On a steered drive wheel, a pointer on top of the hollow steering shaft works two limit switches and meets two end stops.
- Datum: steering axis and the shaft's top face; angles from straight back, where the pointer looks when the wheel stands straight.
- Shaft: 54 mm spigot, 8.5 mm tall; eight M5 threads on a 68 mm circle, the first 22.5° off; a 6 mm dowel at radius 34, straight back.
- An encoder ring sits on top and needs 3 mm of the spigot.
- A fixed plate lies 3 mm below the datum.
- Inductive switches at ±100°, range 4 mm, have their faces at radius 110.
- Stops: 16 mm round, at radius 89 and ±109°; contact is due at 94°.
- Peak steering torque 150 N m.
- Greasy, indoors; 30 a year.

The stops settle the arm's width. For contact at 94° its edge must lie 89 × sin 15° - 8 = 15 mm off its middle, so it is 30 mm wide. Its tip is an arc of radius 108, which keeps one 2 mm gap to the switches, half their range, wherever it passes them. Steel is what inductive switches sense best.

At 5 mm thick it leaves 3.5 mm of spigot for the encoder ring. Full torque on a stop is 150/0.086 = 1,740 N, and where the arm leaves its 88 mm hub that gives 1,740 × 45/750 = 104 MPa, safe for S235.

The 54 mm bore does the centring. The dowel only sets the angle, so its hole is 6.2 mm and can't fight the spigot. Bore and dowel hole are machined in one set-up after laser cutting; the outline needs no more accuracy. Tumbling and zinc finish it.

The part in build123d (millimetres):

```python
"""Steering flag."""

import math
from build123d import *

def sin(degrees):
    return math.sin(math.radians(degrees))


def cos(degrees):
    return math.cos(math.radians(degrees))


def ring(diameter, count, first=0):
    """Points evenly spaced on a pitch circle."""
    return [(diameter / 2 * cos(first + 360 * k / count), diameter / 2 * sin(first + 360 * k / count)) for k in range(count)]


CLEAR = {3: 3.4, 4: 4.5, 5: 5.5, 6: 6.6, 8: 9, 10: 11, 12: 13.5}  # clearance holes, ISO 273 medium
FLAG_DOWEL = (0, 34)
FLAG_DOWEL_HOLE = 6.2
FLAG_T, FLAG_W, FLAG_R, FLAG_HUB = 5, 30, 108, 88
FLAG_BOLTS = ring(68, 8, 22.5)
SPIGOT_D = 54


def holes(d, points):
    """Round holes in the open sketch."""
    with Locations(*points):
        Circle(d / 2, mode=Mode.SUBTRACT)


def between(u0, u1, v0, v1, mode=Mode.ADD, r=0):
    """A rectangle in the open sketch, by its edges."""
    with Locations(((u0 + u1) / 2, (v0 + v1) / 2)):
        if r:
            RectangleRounded(abs(u1 - u0), abs(v1 - v0), r, mode=mode)
        else:
            Rectangle(abs(u1 - u0), abs(v1 - v0), mode=mode)


with BuildPart() as flag:
    with BuildSketch():
        between(-FLAG_W / 2, FLAG_W / 2, 0, FLAG_R + 1)
        Circle(FLAG_R, mode=Mode.INTERSECT)  # the tip keeps one gap to the limit switches
        Circle(FLAG_HUB / 2)
        holes(SPIGOT_D, [(0, 0)])
        holes(FLAG_DOWEL_HOLE, [FLAG_DOWEL])
        holes(CLEAR[5], FLAG_BOLTS)
    extrude(amount=FLAG_T)

result = flag.part
```
